A flat lever arm pushes the round end of a small sliding rod, but the rod lies higher than the arm and wanders sideways. We need the upright piece on the arm's end that keeps contact with it.

The origin is the arm's underside, in the middle of its end. The arm is 0.8 mm thick and ends in a tenon 1.6 mm wide and 0.8 long. The rod's end is a face 3.2 mm across, square to the push. The rod lies over the arm, and at rest its end is level with the shoulders beside the tenon. Its centre starts 2.4 mm to one side at a height of 5.0. As the rod's carrier swings over, it dips to 4.0 and comes up again 2.7 mm to the other side at 5.1. The contact must never drop off an edge.

A spring presses the rod back with up to 0.75 N. Dry, indoors, 150 a year.

The rod's centre sweeps 5.1 mm sideways, so the piece is a plate 7 mm wide, set on edge across the push. The centre of the rod's face then stays at least 0.8 mm inside the plate's sides, and the top at 6.1 mm lies 1.0 above its highest point.

It is cut from 0.8 mm C260 brass sheet, which solders well to the arm. A notch in the foot, 1.66 mm wide and 0.8 high, slips over the tenon and holds the plate square while it is soldered. The rod bears on the face that lies against the arm's shoulders. The plate is as thick as the tenon is long, so its back stays flush.

The foot is only 3.4 mm wide and flares to full width by 2.6 mm up, because the width is needed only where the rod touches.

The weakest place is the two legs at the top of the notch, 2.85 mm wide together. There 0.75 N × 4.3 mm gives 3.2 / (2.85 × 0.8² / 6) = 11 MPa.

The model, in CadQuery:

```python
"""Turn pad. Wide enough to bear on the rod's end all through its carrier's swing.
Drawn lying flat: Y is the height over the arm's underside, and Z runs from the face that the rod touches out along the tenon."""

import cadquery as cq

PLATE_T = 1.5
UPPER_Z = 25.6
UPPER_TOP = UPPER_Z + PLATE_T
LEVER_T = 0.8
ARM_Z = UPPER_TOP + 1.3
PAD_W = 7
PAD_TOP = 34.5

TENON = 1.6

pad = (
    cq.Workplane("XY")
    .polyline([(-1.7, 0), (1.7, 0), (PAD_W / 2, 2.6), (PAD_W / 2, PAD_TOP - ARM_Z), (-PAD_W / 2, PAD_TOP - ARM_Z), (-PAD_W / 2, 2.6)])
    .close()
    .extrude(LEVER_T)
    .cut(cq.Workplane("XY").box(TENON + 2 * 0.03, LEVER_T, LEVER_T, centered=(True, False, False)))
)

result = pad
```
